- Motor pinion that rolls a robot's forearm; 200 a year, running in grease.
- Datum: shoulder of the motor's shaft, 25 mm across.
- Shaft: 19 mm, ending 31 mm from the shoulder, with a 6 x 6 x 25 key and an M5 thread in its end for a washer 25 mm across and 4 thick.
- Driven wheel: 64 teeth, module 1.5, 20 deg, from 50 to 60 mm; centre distance 68.25 mm.
- On the wheel's axis, nearer the motor, turn two others: tip radius 45.75 from 34 to 44 mm, and 41.25 from 19.5 to 29.5.
- Motor and pinion are fitted and drawn out together, past those wheels and through a 48 mm hole.
- Peak torque 5.7 N m.

Centre distance gives the teeth: 2 x 68.25 / 1.5 - 64 = 27. The tip is 43.5 mm across, so it passes the 48 mm hole, and the nearer large wheel by 68.25 - 21.75 - 45.75 = 0.75 mm.

The shaft ends 19 mm short of the wheel, so the pinion is a sleeve that reaches past it. Its 32 mm hub runs to 49 mm, and the teeth from 49 to 61, 1 mm over the wheel on each side. The 19 mm bore is 31.5 long, half a millimetre more than the shaft, so the washer pulls on the pinion and not on the shaft. Beyond it the bore opens to 26 mm to let the washer in.

That leaves a 3 mm wall. The tooth force of 300 N, 23.5 mm out, bends it with 7 N m: about 4 MPa.

The part is turned and hobbed from 16MnCr5, then hardened and ground for quiet running and wear.

The part in FreeCAD (millimetres):

```python
"""Wrist pinion 4."""

import math

import FreeCAD as App
import Part
from FreeCAD import Vector

LEAD = 0.5  # lead-in chamfer
BACKLASH = 0.15

# the servo motor's shaft
SHAFT = 19
REACH = 35
KEY_W = 6
MOTOR_COLLAR = 4

MODULE_W = 1.5
PINION_W = 27
MOTOR_W_X = -110
WHEEL_X = -174  # front face
WHEEL_W_FACE = 10
SHORT = 0.5
CAP_D = 25
HUB = 32
HUB_KEYWAY = 2.8


def flank(module, teeth, backlash, past=0.0):
    """One side of a tooth gap on +x as (radius, angle), root to tip: a 20 degree involute over a root fillet."""
    pitch, alpha = module * teeth / 2, math.radians(20)
    base, root, tip = pitch * math.cos(alpha), pitch - 1.25 * module, pitch + module + past

    def involute(r):
        a = math.acos(min(base / r, 1))
        return math.tan(a) - a

    def half(r):
        return (math.pi * module + backlash) / (4 * pitch) - involute(pitch) + involute(r)

    low = root + 0.4 * module
    fillet_points = [(root, half(low) - 0.33 * module / root),
                     (root + 0.11 * module, half(low) - 0.13 * module / root)]
    return fillet_points + [(r, half(r)) for r in (low + (tip - low) * k / 4 for k in range(5))]


def gap(module, teeth, backlash, z):
    """The outline of a tooth gap on +x, running out past the tips."""
    side = flank(module, teeth, backlash, 0.15 * module)
    left = [Vector(r * math.cos(a), r * math.sin(a), z) for r, a in side]
    right = [Vector(p.x, -p.y, z) for p in left]
    edges = [Part.LineSegment(left[-1], right[-1]).toShape(),
             Part.LineSegment(right[0], left[0]).toShape()]
    curves = []
    for points in (left, right):
        curve = Part.BSplineCurve()
        curve.interpolate(points)
        curves.append(curve.toShape())
    return Part.Face(Part.Wire([curves[0], edges[0], curves[1], edges[1]]))


def tip(module, teeth):
    return module * (teeth + 2)


# z runs from the shoulder of the motor's shaft, against which the cap draws the pinion
seat = REACH - MOTOR_COLLAR + SHORT
low = MOTOR_W_X - MOTOR_COLLAR - WHEEL_X - WHEEL_W_FACE - 1
top = MOTOR_W_X - MOTOR_COLLAR - WHEEL_X + 1

hub_r = HUB / 2
tip_r = tip(MODULE_W, PINION_W) / 2
bore_r = SHAFT / 2
cap_r = (CAP_D + 1) / 2

# The blank as (radius, z): up the outside, down the bore
profile = [
    (hub_r - LEAD, 0), (hub_r, LEAD), (hub_r, low),
    (tip_r - LEAD, low), (tip_r, low + LEAD), (tip_r, top - LEAD), (tip_r - LEAD, top),
    (cap_r + LEAD, top), (cap_r, top - LEAD), (cap_r, seat),
    (bore_r + LEAD, seat), (bore_r, seat - LEAD), (bore_r, LEAD), (bore_r + LEAD, 0),
]
points = [Vector(r, 0, z) for r, z in profile]
blank = Part.Face(Part.makePolygon(points + points[:1])).revolve(Vector(0, 0, 0), Vector(0, 0, 1), 360)

# Teeth
one = gap(MODULE_W, PINION_W, BACKLASH, low).extrude(Vector(0, 0, top - low))
gaps = [one.rotated(Vector(0, 0, 0), Vector(0, 0, 1), 360 * k / PINION_W) for k in range(PINION_W)]
wheel = blank.cut(gaps)

# The keyway in the hub, DIN 6885
keyway = Part.makeBox(bore_r + HUB_KEYWAY, KEY_W, top, Vector(0, -KEY_W / 2, 0))
wheel = wheel.cut(keyway)

result = wheel.removeSplitter()
Part.show(result)
```
